Wanted: the front wall of a dark chamber at 37 °C, 300 a year. Millimetres; x right from the chamber's middle, z up from its floor.

- The room is 366 wide and 78 high. Floor and deck each have a 1 mm step inside the walls; their M4 screws stand at x −160, −60, 168. Side walls are 8 thick.
- A carrier with its plate, up to 25 high, leaves at x 69, 148 wide, z 40 to 69. Foam 4 wide frames the opening outside.
- Inside: lead screw bush 12 × 8 at x 164, z 30. The stage can hit the wall at z 13 to 18 with 550 × 2π × 0.6/8 = 260 N. As the carrier leaves, the tail of its clamp lever meets the wall at x 150 to 159, z 44 to 50, which frees the plate.
- Outside: door lugs, 6 round, x 1.7 and 136.3, z 30.5; strikes 5 × 8, x −22 and 160, z 72, 2.2 proud; spring legs 0.9, x −21.5 and 140.8, z 33.
- Resin fascia, M4 inserts, up to 0.8 adrift: x −178, −40, 178, z 62.

Many fitted holes have to agree with each other here, so I mill the wall from 6061-T6 plate, 382 × 80 × 10 mm, and anodise it black.

It is 2 mm higher than the room, so it overlaps the steps of floor and deck. Rebates 1 mm deep at its ends take the side walls. No joint is then a straight slit for light.

The opening is 156 × 32 mm. That leaves 4 mm at each side of the carrier, 1 mm below it and 2 mm above the tallest plate. Its corners have a 4 mm radius, which a cutter can leave.

The 10 mm thickness comes from the holes. The bush's bore is 8.5 mm deep and stays blind, with 1.5 mm of metal against light. The lugs' seats are 5 mm deep and leave 5 mm under the screw heads. Strikes and spring legs also sit in blind holes.

For the fascia the middle hole is 4.5 mm and places it; the outer two are 5.7 mm and allow for the resin's shrinkage. The stage strikes solid metal below the opening, and the clamp lever's tail meets it 3 mm beside the opening.

CAD program (build123d, mm):

```python
"""Front wall. Here z counts from the bench, and the chamber's floor is at z 106; y runs to the back, and the wall's inside is at y -187."""

import math
from build123d import *

UP = (0, 0, 1)
DOWN = (0, 0, -1)
FRONT = (0, -1, 0)
BACK = (0, 1, 0)
RIGHT = (1, 0, 0)
SIDES = (-1, 1)
CUT = Mode.SUBTRACT
PITCH = {2.5: 0.45, 3: 0.5, 4: 0.7, 5: 0.8, 6: 1, 12: 1.5}
CLEAR = {2.5: 2.9, 3: 3.4, 4: 4.5, 6: 6.6}


def at(x, y, z, way=UP, across=None):
    """A place whose z axis points the given way: for a screw, the way its head looks."""
    return Location(Plane((x, y, z), x_dir=across, z_dir=way))


def within(frames, places):
    return [f * p for f in frames for p in places]


def sunk(places, depth):
    return [p * Pos(0, 0, -depth) for p in places]


DOOR_X = 69
DOOR_W = 196
FLOOR_Z = 98
FLOOR_T = 8
DECK_Z = 190
DECK_T = 6
STEP = 1
ROOM_X = 183
ROOM_FRONT = -187
SIDE_T = 8
FRONT_T = 10
BOX_X = ROOM_X + SIDE_T
BOX_FRONT = ROOM_FRONT - FRONT_T
ROOM_LOW, ROOM_HIGH = FLOOR_Z + FLOOR_T, DECK_Z - DECK_T
WALL_LOW, WALL_HIGH = ROOM_LOW - STEP, ROOM_HIGH + STEP
WALL_X = (-160, -60, 168)
WALL_TAP = 13
BAND_SCREWS = [at(x, ROOM_FRONT, 168, BACK) for x in (-178, -40, 178)]
FLOAT_D = 5.7  # the middle band screw places the fascia; the others leave room for the resin's shrinkage
DOORWAY_W = 156
DOORWAY_H = 32
DOORWAY_Z = 161
SEAL_W = 4
DOORWAY = at(DOOR_X, BOX_FRONT, DOORWAY_Z, FRONT, RIGHT)
DOOR_AXIS = Pos(DOOR_X, -204.5, 136.5)
DOOR_BACK = -199.2
KNUCKLE = 6
POCKET_W = 28
LUG_D = 6
LUG_SEAT = 5
LUG_PLAY = 0.3
COIL_R = 2.5
COIL_PITCH = 0.95
COIL_TURNS = 19.75
COIL_L, POCKET_X = COIL_PITCH * COIL_TURNS, DOOR_W / 2 - KNUCKLE - POCKET_W
COIL_X = [s * (POCKET_X + (POCKET_W + LUG_PLAY + LUG_D) / 2) - COIL_L / 2 for s in SIDES]
TO_WALL, TO_BACK = BOX_FRONT - DOOR_AXIS.position.Y, DOOR_BACK - DOOR_AXIS.position.Y
LUGS = [at(s * (POCKET_X + LUG_PLAY + LUG_D / 2), 0, 0, BACK, RIGHT) for s in SIDES]
LUG_SCREWS = sunk(within([DOOR_AXIS], LUGS), -TO_WALL - FRONT_T)
CATCHES = [at(s * 91, TO_BACK, 41.5, BACK) for s in SIDES]
CATCH_D = 5
STRIKE_L = 8
CARRIAGE_H = 13
BRIDGE_T = 5
BRIDGE_Z = ROOM_LOW + CARRIAGE_H + BRIDGE_T
Y_SCREW_X = 164
Y_SCREW_H = 12
Y_BUSH = at(Y_SCREW_X, ROOM_FRONT, BRIDGE_Z + Y_SCREW_H, BACK)


def block(x0, x1, y0, y1, z0, z1, mode=Mode.ADD):
    with Locations(((x0 + x1) / 2, (y0 + y1) / 2, (z0 + z1) / 2)):
        Box(abs(x1 - x0), abs(y1 - y0), abs(z1 - z0), mode=mode)


def rod(places, d, low, high, mode=Mode.ADD):
    with Locations(*[p * Pos(0, 0, (low + high) / 2) for p in places]):
        Cylinder(d / 2, high - low, mode=mode)


def drill(places, d, depth):
    rod(places, d, -depth, 0, CUT)


def tap(places, d, depth, pitch=None):
    """A blind thread, its core drilled three pitches deeper."""
    pitch = pitch or PITCH[d]
    drill(places, d, depth)
    drill(places, d - pitch, depth + 3 * pitch)


def slab(place, w, h, radius, low, high):
    with BuildPart() as part:
        with BuildSketch(Plane(place).offset(low)):
            RectangleRounded(w, h, radius)
        extrude(amount=high - low)
    return part.part


def wall_threads(spots):
    tap([at(x, y, WALL_HIGH) for x, y in spots] + [at(x, y, WALL_LOW, DOWN) for x, y in spots], 4, WALL_TAP)


def end_wall(inside, outside):
    block(-BOX_X, BOX_X, inside, outside, WALL_LOW, WALL_HIGH)
    for s in SIDES:  # rebates for the side walls
        block(s * ROOM_X, s * BOX_X, inside, inside + math.copysign(STEP, inside), WALL_LOW, WALL_HIGH, CUT)
    wall_threads([(x, (inside + outside) / 2) for x in WALL_X])


with BuildPart() as wall:
    end_wall(ROOM_FRONT, BOX_FRONT)
    add(slab(DOORWAY, DOORWAY_W, DOORWAY_H, SEAL_W, -FRONT_T, 0), mode=CUT)
    drill([Y_BUSH], 12, 8.5)
    drill(BAND_SCREWS[1:2], CLEAR[4], FRONT_T)
    drill(BAND_SCREWS[::2], FLOAT_D, FRONT_T)
    drill(LUG_SCREWS, CLEAR[3], FRONT_T)
    rod(LUG_SCREWS, LUG_D + 0.05, -FRONT_T, LUG_SEAT - FRONT_T, CUT)
    rod(within([DOOR_AXIS], CATCHES), CATCH_D + 0.05, 0, STRIKE_L, CUT)
    drill([DOOR_AXIS * at(x, TO_WALL, COIL_R, FRONT) for x in COIL_X], 1.1, 6)

result = wall.part
```
